- Fills the gap between two neighbouring field coils on a four-pole rotor and keeps them from spreading. 4,800 a year.
- Measure from the shaft's axis along the two pole centrelines, which stand at 90°.
- Each coil's side is flat, 77.5 mm from its own pole's centreline, between 84 and 115.5 mm out.
- Each pole shoe overhangs its coil. Its lined underside is 115.5 mm out, and its tip ends 82 mm from the centreline.
- The iron core is 175 mm long. The wedge goes in endways after winding.
- Nothing may stand beyond 148.5 mm radius.
- Worst case is 2,000 rpm. Each coil side then pushes sideways with 1.6 kg × 0.060 m × 209² = 4.2 kN.
- Cooling air flows along the rotor and should pass this gap too.
- It must not carry current or magnetic flux from pole to pole.

At overspeed both coils push the wedge outward, so it has to lock under the pole tips and bear on the coils' flat sides.

Pultruded GRP insulates and is not magnetic. The section is constant, so the wedge is only sawn to the core's 175 mm.

Two faces at right angles lie on the coils, each over 27.5 mm. Two shoulders tuck 4.5 mm under the tips. The wedge weighs about 0.24 kg and adds 0.24 × 0.132 × 209² = 1.4 kN of its own, or 1.0 kN on each tip. With the coil's 4.2 kN, the pressure under a tip is 5,200 / (4.5 × 175) = 6.6 MPa, low for this material.

The outer corner is cut off at a slant, which keeps the wedge inside the rotor's radius. A 17 mm hole runs through its length for air. Its thinnest wall is just under 4 mm, on the slanted outer side.

CAD program (CadQuery, mm):

```python
"""Pole wedge. Tucks under two pole tips and bears on both coils; air passes through it."""

import cadquery as cq

CORE_L = 175
POLE_W = 90
SHOE_UNDER = 116
POLE_LINER_T = 0.5
COIL_BUILD = 32
COIL_TOP, COIL_SIDE = SHOE_UNDER - POLE_LINER_T, POLE_W / 2 + POLE_LINER_T + COIL_BUILD
WEDGE_HEEL, WEDGE_TOE, WEDGE_DUCT_D, WEDGE_DUCT_AT = 88, 86, 17, 92

WEDGE_LINE = [(COIL_SIDE, WEDGE_HEEL), (WEDGE_HEEL, COIL_SIDE), (COIL_TOP, COIL_SIDE), (COIL_TOP, WEDGE_TOE), (WEDGE_TOE, COIL_TOP), (COIL_SIDE, COIL_TOP)]

result = (
    cq.Workplane("XY")
    .polyline(WEDGE_LINE)
    .close()
    .moveTo(WEDGE_DUCT_AT, WEDGE_DUCT_AT)
    .circle(WEDGE_DUCT_D / 2)
    .extrude(CORE_L / 2, both=True)
)
```
